A toothed belt drives a table carriage. This part joins the belt's two ends and ties them to the carriage. 300 a year.

Measure y from the drive's centre plane and z from the bed; x = 0 is where the ends meet.

- Belt: 3 mm pitch, 15 mm wide, z = 2 to 17. Its back lies between y = 9.17 and 10.37, teeth toward the centre.
- The return run, with its teeth, lies beyond y = -8 and must pass freely.
- A toothed pad 43 x 4 x 15 mm meshes with seven teeth of each end. It has dimples for M3 screw tips at x = ±10.5, z = 9.5, and needs 100 N at each.
- Carriage underside at z = 21, with two M3 countersunk screws from above at x = ±9, y = -1.5.
- Guide blocks leave y = -14 to 14 free.
- Peak belt force is 125 N.

Seven teeth at each end share 125 N, about 18 N a tooth. The clamp therefore only has to keep belt and pad in mesh, not grip by friction.

I mill an aluminium block 43 mm long, as long as the pad, with a groove open at the bottom. The groove is 5.5 mm wide, from y = 4.87 to 10.37, and reaches z = 17.2. The pad and the belt's back fill 4 + 1.2 = 5.2 mm of it; a groove of just that width would leave no play, and a belt or pad slightly over size wouldn't go in. With 0.3 mm more, which the set screws take up, the clamp drops over the run, and the belt needn't be threaded through.

Two M3 set screws come from the centre side and push the pad outward. The outer jaw takes that push. It is 3 mm thick, and 100 N acts 7.7 mm below its root over about 21 mm of length: 770 / (21 x 3² / 6) = 24 MPa.

The body spans y = -4.5 to 13.4, clear of the return run and the blocks. Two M3 threads, 6.5 mm deep, take the carriage screws from above. Their drilled ends stop 2 mm over the set-screw holes.

CAD program (CadQuery, mm):

```python
"""Y belt clamp."""

import cadquery as cq

PITCH = {3: 0.5, 4: 0.7, 5: 0.8, 6: 1, 8: 1.25, 12: 1, 16: 1}
LEAD_IN = 0.5

BELT_LOW = 2
WIDE_R = 9.17
WIDE_BELT = 15
WIDE_BACK = 1.2
CLAMP_BACK = 4.5
CLAMP_JAW = 3
CLAMP_PAD = 4
CLAMP_PLAY = 0.3  # lets the groove drop over belt and pad; the set screws take it up
CLAMP_SCREWS = [(-9, -1.5), (9, -1.5)]
WIDE_CLAMP_TOP = 21
WIDE_TEETH = (7, 3, 2.1, 1.3)  # teeth held at each end of the belt, pitch, groove's width and depth
WIDE_GRIP = WIDE_TEETH[0] * WIDE_TEETH[1]


def tapped(body, m, points, depth):
    """A blind thread, with the tap drill's hole three pitches deeper."""
    for d, deep in ((m, depth), (m - PITCH[m], depth + 3 * PITCH[m])):
        body = body.faces(">Z").workplane(origin=(0, 0, 0)).pushPoints(points).hole(d, deep)
    return body


def clamp_sides(r, back, play=0):
    return (-CLAMP_BACK - play, round(r + back + CLAMP_JAW, 1) + play)


r = WIDE_R
back = WIDE_BACK
belt = WIDE_BELT
grip = WIDE_GRIP
top = WIDE_CLAMP_TOP

length = 2 * (grip + LEAD_IN)
front, rear = clamp_sides(r, back)
bottom = BELT_LOW - 0.5
groove = r - CLAMP_PAD - CLAMP_PLAY

part = (
    cq.Workplane("XY", origin=(0, front, bottom))
    .box(length, rear - front, top - bottom, centered=(True, False, False))
)
part = part.cut(
    cq.Workplane("XY", origin=(0, groove, 0))
    .box(length, r + back - groove, BELT_LOW + belt + 0.2, centered=(True, False, False))
)
part = (
    part.faces("<Y")
    .workplane(origin=(0, 0, 0))
    .pushPoints([(-grip / 2, BELT_LOW + belt / 2), (grip / 2, BELT_LOW + belt / 2)])
    .hole(3, CLAMP_BACK + r - CLAMP_PAD)
)
part = tapped(part, 3, CLAMP_SCREWS, 6.5)

result = part
```
